In the middle of a lift trolley's chassis, this piece holds the rear ends of two 15 mm thick ties that carry the lifting cylinder's base pin, and passes their load to the sills on either side, whose inner faces are 313 mm from the middle. The sills are 50 mm deep, with their tops level with the chassis bed. The ties meet its front face with their inner faces 42 mm either side of the middle, and at relief pressure each presses down with 13.5 kN. Its top must lie level with the chassis bed, because a scissor axle passes 19 mm above and a sheet lid rests there on two M5 screws, 17 mm behind the front face, one 90 mm to the near side and one 175 mm to the far side; we build 400 trolleys a year for indoor use.

Each tie's middle is 49.5 mm from the centre and the support is at 313 mm. The bending moment is therefore 13.5 kN x 263.5 mm = 3.6 kN·m if the ends are taken as free to turn.

An 80 x 60 x 6 hollow section with 9 mm corners has a section modulus of about 25,400 mm³, which gives 140 MPa. In S355 that leaves room for the extra stress at the tie welds. A closed section also resists the twist from ties that press on one face only.

It is sawn square to 626 mm, so it drops between the sills and is welded to them down both sides. Its lowest 10 mm hangs below the sills, so its bottom edge has no weld. The top is left flat and flush with the bed.

The two lid holes go through the upper wall only and are tapped M5. The 6 mm wall gives more than seven turns of thread, so no nuts are needed inside. They are drilled and tapped after welding, so that they line up with the lid, and masked for the powder coat.

The model, in FreeCAD:

```python
"""Cross member.

The origin is the middle of the section, halfway along; the front face is at -x,
the near side at -y and the top at +z. CROSS_X and the x of the lid screws are
measured from the front end of the chassis; the first two screws go into another beam.
"""

import FreeCAD as App
import Part
from FreeCAD import Vector

CORNER = 1.5  # outside radius of a hollow section, in walls
RAIL_Y = 325
RAIL_T = 6
SILL_T = 6
CROSS_X, CROSS_W, CROSS_H, CROSS_WALL = 705, 80, 60, 6
LID_SCREWS = [(120, -175), (120, 175), (682, -90), (682, 175)]
BOX_Y = RAIL_Y - RAIL_T - SILL_T


def rounded_bar(w, h, length, radius):
    bar = Part.makeBox(w, length, h, Vector(-w / 2, -length / 2, -h / 2))
    long_edges = [e for e in bar.Edges if abs(e.Curve.Direction.y) > 0.5]
    return bar.makeFillet(radius, long_edges)


def hollow_bar(w, h, wall, length):
    bar = rounded_bar(w, h, length, CORNER * wall)
    bore = rounded_bar(w - 2 * wall, h - 2 * wall, length, (CORNER - 1) * wall)
    return bar.cut(bore)


member = hollow_bar(CROSS_W, CROSS_H, CROSS_WALL, 2 * BOX_Y)
for x, y in LID_SCREWS[2:]:
    member = member.cut(Part.makeCylinder(5 / 2, CROSS_H / 2, Vector(x - CROSS_X, y, 0)))

result = member
Part.show(result)
```
